A push rod moves a robot's foot. This part holds the rod's ball joint out to the side of the foot.

Requirements, measured from the foot's side face:

- The foot is an 18 mm thick blade with a 14 mm bore through it.
- The ball's centre lies 22 mm outside the face. The ball is 9 mm wide, with a 6 mm bore and end faces about 9 mm across. Its housing is 20 mm across and 6.8 mm wide, and tilts a little on the ball.
- One M6 screw passes through ball, part and blade, to a washer, 18 mm across and 1.6 mm thick, and a lock nut on the far side. It must clamp all three together.
- The rod pushes or pulls square to the screw: up to 1.9 kN in normal standing, 5.3 kN with the toes fully pointed.
- Use is indoors; ten a year.

The rod's force has a 22 mm lever on the foot, 117 N m at the worst. An M6 screw can't take that in bending, so the part carries it on a 14 mm spigot through the whole blade. The spigot ends 0.5 mm short of the far side, so that the washer can clamp the blade and not the spigot. The 1.6 mm washer is too thin for that: across the 14 mm bore it dishes at about 4 kN and sinks onto the spigot. So I ask the foot's designer for one 3 mm thick, of quenched and tempered steel, with a 60 mm screw. A 20 mm collar seats on the near face. In the corner between spigot and collar, 117 N m over 258 mm³ is 450 MPa, and the sharper the corner, the higher the peak. A 0.5 mm radius would make it about 1080 MPa, more than the steel is sure to bear. The corner has 0.8 mm, which makes it about 930. The radius is sunk into the collar's face so that the collar still seats, on a ring 1.3 mm wide. There the screw's 14 kN presses with 190 MPa on the blade's aluminium 7075, which yields at about 500.

Outside the blade the part tapers to 9.5 mm, close to the ball's own face, so the housing can tilt. Apart from the corner's peak, that neck is the critical section. It lies 6.5 mm from the ball's centre, and 5.3 kN × 6.5 mm over 69 mm³ is 500 MPa. In normal standing it is about 180.

The screw's clamp comes on top. Only friction holds the ball on the part, and 1.9 kN at a friction of 0.15 needs 13 kN. A class 8.8 screw clamps with 10 kN and would hold only 1.5. So I use a class 12.9 screw with a class 10 lock nut, tightened to 14 kN, which takes about 15 N m. Over the neck's 41 mm² that is 340 MPa more on the pressed side: 840 at the worst, 520 in normal standing. With the toes fully pointed the clamp doesn't hold the ball. It slips about 0.1 mm and bears on the screw, whose 28 mm² shank takes the 5.3 kN in shear at 190 MPa.

Aluminium is out at that stress. So is 42CrMo4 that is quenched and tempered to yield at only 650 MPa. I turn the part in two chuckings, with carbide, from 42CrMo4 hardened and tempered to 38 to 42 HRC, which yields above 1000 MPa.

The part in build123d (millimetres):

```python
"""Foot spacer. Holds the ankle rod's ball off the foot. Its collar lies on the blade (z = 0), and its spigot through the blade takes the bending off the screw."""

from typing import NamedTuple
from build123d import *

LEAD_IN = 0.4  # chamfer on bores, spigots and shaft ends
SLIP = 0.02  # off the diameter of a ground pin or stub that is pushed in by hand
ANKLE_ROD_V = -31


class Bone(NamedTuple):
    """A carbon tube, its fork, and the fork's pivot."""
    name: str
    d: float
    bore: float
    eye_r: float
    half_w: float
    lug_w: float
    shoulder: float  # pivot to the tube's end
    spigot: float
    clamp_l: float
    bearing: tuple  # spherical plain, ISO 12240-1 series E: bore, outside, the inner and the outer ring's width, the ball
    screw: int  # in the pin's end


SHANK_BONE = Bone("Shank", 36, 32, 17, 18, 18, 52, 35, 28, (12, 22, 10, 7, 18), 5)  # 28 kN static against 7.7 at the ankle's peak
PIN_SHORT = 0.5


class RodEnd(NamedTuple):
    bore: float
    eye_d: float
    eye_w: float
    ball_w: float
    ball_d: float
    neck: float  # centre to the rod's end
    stud: float  # centre to the stud's tip


ANKLE_END = RodEnd(6, 20, 6.8, 9, 12.7, 22, 36)


def outline(corners, plane=Plane.XY):
    """A polygon; a third number rounds that corner."""
    with BuildSketch(plane) as sketch:
        with BuildLine():
            Polyline(*[c[:2] for c in corners], close=True)
        make_face()
        for c in corners:
            if len(c) > 2:
                fillet(sketch.vertices().sort_by_distance((*c[:2], 0))[0], c[2])
    return sketch.sketch


def half_section(corners):
    """The (r, z) outline of a round piece; a third number chamfers that corner."""
    points = []
    for before, corner, after in zip(corners[-1:] + corners[:-1], corners, corners[1:] + corners[:1]):
        here = Vector(corner[:2])
        points += [here + (Vector(other[:2]) - here).normalized() * corner[2] for other in (before, after)] if len(corner) > 2 else [here]
    return outline([(p.X, p.Y) for p in points], Plane.XZ)


FOOT_SPIGOT_D = 14
ROOT_R = 0.8  # between spigot and collar, sunk into the collar's face so that it still seats
FOOT_SPACER_L = -ANKLE_ROD_V - ANKLE_END.ball_w / 2 - SHANK_BONE.lug_w / 2

r, tip = (FOOT_SPIGOT_D - SLIP) / 2, PIN_SHORT - SHANK_BONE.lug_w
with BuildPart() as spacer:
    revolve(half_section([(3.1, tip), (r, tip, LEAD_IN), (r, ROOT_R), (r + ROOT_R + 0.1, ROOT_R), (r + ROOT_R + 0.5, 0), (10, 0, LEAD_IN), (10, 5),
                          (4.75, FOOT_SPACER_L - 2), (4.75, FOOT_SPACER_L),
                          (3.1, FOOT_SPACER_L)]), Axis.Z)
    fillet(spacer.edges().filter_by(GeomType.CIRCLE).sort_by_distance((r, 0, ROOT_R))[0], ROOT_R)

result = spacer.part
```
